We need the cross wall that ties the front of a small AGV's welded chassis together. Positions are from the floor under the vehicle's centre: x forward, y left, z up.

- It stands on the 5 mm base plate, top at z = 30. Slots for it, 30.2 mm long, are at y = −160, 0 and 160.
- Two lengthwise webs, 8 mm thick and centred on y = ±194, end against its rear face at x = 196.
- Two nose ribs at y = ±134 butt against its front face up to z = 76. They carry a person's foot, 800 N, some 220 mm ahead.
- Cable bundles up to 12 mm thick run along the floor at y = −112 and about y = 90.
- A motor on the lift comes down to z = 102 above it.

Dry indoor use; 300 a year.

The wall has to close the box between the webs, back the ribs and let cables through, all below a descending motor.

I cut it by laser from 5 mm S355, like the base plate, and coat it with the welded chassis. It is 396 mm wide, so its ends are flush with the webs' outer faces, and it backs both webs up to its own height for welding. Its top is at z = 82. That is 6 mm above the ribs, for a weld over them, and 20 mm below the motor.

Three tabs, 30 mm wide, locate it in the base plate. They are 4 mm deep, so they stay 1 mm inside the plate's underside.

Two cable ways are open to the floor, from 62 to 126 mm either side of the middle. They are 25 mm high with 10 mm corners, which passes a 12 mm bundle with its tie. An unbroken 27 mm band remains above them.

The model, in build123d:

```python
"""Front bulkhead, drawn flat: x here is the vehicle's y (left), y is the height above the floor, and z points forward from the wall's mid-thickness, which stands at the vehicle's x = 198.5."""

from build123d import *

BASE_Z = 25
BASE_T = 5
FLOOR_Z = BASE_Z + BASE_T
WEB_Y = 194
WEB_T = 8
WEB_LOW = 164
WEB_OUT = WEB_Y + WEB_T / 2
BULKHEAD_TOP = {1: 82, -1: WEB_LOW}
TAB = 30
BULKHEAD_TABS = (-160, 0, 160)


def tabs(places):
    """Tabs under an upright plate, which stand in the base plate's slots."""
    with BuildSketch() as row:
        with Locations(*[(x, FLOOR_Z) for x in places]):
            Rectangle(TAB, BASE_T - 1, align=(Align.CENTER, Align.MAX))
    return row.sketch


with BuildPart() as wall:
    with BuildSketch():
        with Locations((0, FLOOR_Z)):
            Rectangle(2 * WEB_OUT, BULKHEAD_TOP[1] - FLOOR_Z, align=(Align.CENTER, Align.MIN))
        add(tabs(BULKHEAD_TABS))
        with Locations((94, FLOOR_Z), (-94, FLOOR_Z)):
            RectangleRounded(64, 50, 10, mode=Mode.SUBTRACT)  # cable ways
    extrude(amount=BASE_T / 2, both=True)

result = wall.part
```
